This is the lower deck of a small camera quadcopter, and it also distributes up to 78 A from the battery to four arms; 500 are needed a year. Measured from the hub centre, nose toward -y, the arms' M2.5 screws lie at (±30.4, ±47.4) and (±47.4, ±30.4), with 2 mm locating pegs at (±29.7, ±41.9) and (±41.9, ±29.7). A landing strut takes M2.5 screws at (±30.4, 105), and rails underneath carry its load. A camera cradle 46 wide and 27 long is centred at y = -73.5, with 4 mm studs at x = ±12; a 14 mm strap round the camera crosses at y = -71. A battery 47 wide hangs below on two 12 mm straps at y = -4 and 64. The main leads are soldered at (-40, ±7). Each arm's supply leads are soldered on top, 54 mm out along the arm and 3.4 mm either side of its middle, plus on the anticlockwise side seen from above. Its lamp's leads are 41 mm out, plus 3.4 and minus 6.4 mm to the clockwise side. A power unit is fed from (12, -39), plus, and (7, -39), minus. The board carries a fuse of 30 A for each arm, 0.5 A for each lamp and 3 A for the power unit.

One piece has to hold the arms and carry heavy current, so I make it a circuit board: FR4 with copper on both faces, 1.6 mm in all, routed to shape. The middle is about 113 mm wide, with hollow sides between the arms. A shelf 46 mm wide runs forward to y = -87 for the cradle. It narrows to 39 mm at the camera's strap, so the strap can't slide along it. A tail runs back to y = 113, which leaves 8 mm behind the strut's screws.

Screw holes are 2.9 mm, a medium fit for M2.5. Peg holes are 2.1 mm, closer, because the pegs set each arm's position and the screws only clamp. Four slots of 2.5 × 14 mm at x = ±24 pass the battery straps close along the pack's sides. The main leads get 3.2 mm holes, so that they are soldered through the board and not just onto its face.

FR4 is an insulator: bare, it would carry none of the 78 A. So the middle of each face has 70 µm of copper, plus above and minus below, while the shelf and the tail stay bare. The arms', lamps' and power unit's leads are all soldered on top, to pads 1 mm clear of the upper copper. The minus pads reach the lower face through plated 0.8 mm holes, six for each arm's 20 A and one for each lamp and the power unit. Each plus pad is fed only through its fuse, a bought surface-mounted one, soldered across the gap at the far end from the lead: about 10 × 3 mm for 30 A, 3.2 × 1.6 mm for the others. Solder resist covers all but the joints. A square of that copper has about 0.25 mΩ, so 78 A across one square on each face loses 3 W in all, which a board of this size sheds easily. The copper stays 6 mm away from each screw's centre, because the screws and rails are metal and could short the two faces. Each main lead also goes through both faces, so the other pole's copper stays 5 mm away from the centre of its hole; a short there would have no fuse to stop it.

CAD program (CadQuery, mm):

```python
"""Bottom plate. Distribution board, with a shelf for the camera in front and a tail for the rear strut."""

import math
import cadquery as cq

ARM_ANGLES = (225, 315, 45, 135)  # front right, front left, rear left, rear right
BOARD_T = 1.6
OUTER_SCREW = (55, 12)  # along and across an arm
PLATE_HOLE = 2.9  # M2.5, medium fit
BOTTOM_EDGE = (62, 18)
BOTTOM_WAIST = 51
NOSE_Y, NOSE_W = -87, 46
NOTCHED_W, STRAP_PLAY = 39, 1  # the shelf between the notches for the camera's strap
TAIL_END, TAIL_W, TAIL_NECK_Y = 8, 73, 84  # behind the rear strut's screws, width there, where it widens
MAIN_PAD, MAIN_HOLE = (-40, 7), 3.2  # solder eyes for the main leads, plus toward the nose
PEG = (50.6, 8.6)
PEG_HOLE = 2.1
STRUT_SCREW_X = (OUTER_SCREW[0] - OUTER_SCREW[1]) * math.sqrt(0.5)
STRUT_YS = (-(OUTER_SCREW[0] + OUTER_SCREW[1]) * math.sqrt(0.5), 105)  # the front strut shares two arm screws
CAMERA_D = 21
CAMERA_STRAP_W = 14
CAMERA_STRAP_Y = -71
LIP_T = 3
PAD_STUD_X = 12
PAD_STUD_D = 4
CAMERA_Y = NOSE_Y + LIP_T
STRAP_T = 1
BATTERY_SIZE = (47, 132, 26)
STRAP_YS = (-4, 64)
STRAP_SLOT = (2.5, 14)
COPPER_T, COPPER_SIZE, COPPER_CORNER = 0.07, (98, 100), 18  # plus on the upper face, minus on the lower
COPPER_GAP = 1  # round each pad; a fuse bridges it at each plus pad
SCREW_CLEAR, PEG_CLEAR, MAIN_CLEAR, MAIN_RING = 6, 2.2, 5, 3  # radii without copper, and of the ring round a main lead
FEED_PAD = (54, 3.4)  # a pair of leads for each arm, along and across it
LAMP_FEED_PADS = ((41, -3.4), (41, -6.4))  # plus and minus for each arm's lamp, along and across it
UNIT_PADS = ((12, -39), (7, -39))  # plus and minus for the power unit
FEED_LAND, SMALL_LAND = (13.5, 5), (4, 2)  # a pad runs from its lead to its fuse or plated holes
VIA_D, UNIT_VIA = 0.8, (7, -41)  # plated holes from the minus pads to the lower copper
ARM_VIAS = (*[(x, y) for x in (45, 47, 49) for y in (-4.6, -2.2)], (39, -6.4))  # along and across each arm; the last is its lamp's


def turn(angle):
    return cq.Location((0, 0, 0), (0, 0, 1), angle)


def along_arm(angle, x, y):
    """A point in an arm's own directions, in the plates' coordinates."""
    at = (turn(angle) * cq.Location((x, y, 0))).toTuple()[0]
    return at[0], at[1]


def arm_screws(pair):
    return [along_arm(angle, pair[0], side * pair[1]) for angle in ARM_ANGLES for side in (-1, 1)]


def copper(other):
    """One face's copper, clear of the screws, pegs, strap slots and the other pole's main lead, which has a ring of its own."""
    return (
        cq.Sketch()
        .rect(*COPPER_SIZE)
        .vertices()
        .chamfer(COPPER_CORNER)
        .reset()
        .push(arm_screws(OUTER_SCREW))
        .circle(SCREW_CLEAR, mode="s")
        .reset()
        .push(arm_screws(PEG))
        .circle(PEG_CLEAR, mode="s")
        .reset()
        .push([other])
        .circle(MAIN_CLEAR, mode="s")
        .reset()
        .push([(side * (BATTERY_SIZE[0] + STRAP_T) / 2, STRAP_YS[0]) for side in (-1, 1)])
        .rect(STRAP_SLOT[0] + 2 * COPPER_GAP, STRAP_SLOT[1] + 2 * COPPER_GAP, mode="s")
        .reset()
        .push([other])
        .circle(MAIN_RING)
        .reset()
    )


near, far = along_arm(45, *BOTTOM_EDGE)
tail, notch = STRUT_YS[1] + TAIL_END, [CAMERA_STRAP_Y + way * (CAMERA_STRAP_W + STRAP_PLAY) / 2 for way in (-1, 1)]
pads = [(turn(angle) * cq.Location((*at, 0)), size) for angle in ARM_ANGLES
        for at, size in ((FEED_PAD, FEED_LAND), ((FEED_PAD[0], -FEED_PAD[1]), FEED_LAND), (LAMP_FEED_PADS[0], SMALL_LAND), (LAMP_FEED_PADS[1], SMALL_LAND))]
pads += [(cq.Location((*at, 0)) * turn(90), SMALL_LAND) for at in UNIT_PADS]
lower = copper((MAIN_PAD[0], -MAIN_PAD[1]))
upper = copper(MAIN_PAD)
for gap, mode in ((COPPER_GAP, "s"), (0, "a")):
    for place, (length, width) in pads:
        upper = (
            upper.push([place * cq.Location(((width - length) / 2, 0, 0))])
            .rect(length + 2 * gap, width + 2 * gap, mode=mode)
            .reset()
        )

strap_slots = (
    cq.Workplane("XY")
    .pushPoints([(side * (BATTERY_SIZE[0] + STRAP_T) / 2, y) for y in STRAP_YS for side in (-1, 1)])
    .rect(*STRAP_SLOT)
    .extrude(BOARD_T)
    .edges("|Z")
    .fillet(1)
)
plate = (
    cq.Workplane("XY", origin=(0, 0, COPPER_T))
    .moveTo(0, NOSE_Y)
    .lineTo(NOSE_W / 2, NOSE_Y)
    .lineTo(NOSE_W / 2, notch[0])
    .lineTo(NOTCHED_W / 2, notch[0])
    .lineTo(NOTCHED_W / 2, notch[1])
    .lineTo(near, -far)
    .lineTo(far, -near)
    .threePointArc((BOTTOM_WAIST, 0), (far, near))
    .lineTo(near, far)
    .lineTo(near, TAIL_NECK_Y)
    .lineTo(TAIL_W / 2, STRUT_YS[1] - TAIL_END)
    .lineTo(TAIL_W / 2, tail)
    .lineTo(0, tail)
    .mirrorY()
    .extrude(BOARD_T - 2 * COPPER_T)
    .edges("|Z")
    .fillet(1.5)
    .cut(strap_slots)
    .union(cq.Workplane("XY").placeSketch(lower).extrude(COPPER_T))
    .union(cq.Workplane("XY", origin=(0, 0, BOARD_T - COPPER_T)).placeSketch(upper).extrude(COPPER_T))
)
plate = (
    plate.copyWorkplane(cq.Workplane("XY", origin=(0, 0, BOARD_T)))
    .pushPoints([*arm_screws(OUTER_SCREW), (STRUT_SCREW_X, STRUT_YS[1]), (-STRUT_SCREW_X, STRUT_YS[1])])
    .hole(PLATE_HOLE)
    .pushPoints(arm_screws(PEG))
    .hole(PEG_HOLE)
    .pushPoints([(side * PAD_STUD_X, CAMERA_Y + CAMERA_D / 2) for side in (-1, 1)])
    .hole(PAD_STUD_D)
    .pushPoints([MAIN_PAD, (MAIN_PAD[0], -MAIN_PAD[1])])
    .hole(MAIN_HOLE)
    .pushPoints([*[along_arm(angle, x, y) for angle in ARM_ANGLES for x, y in ARM_VIAS], UNIT_VIA])
    .hole(VIA_D)
)

result = plate
```
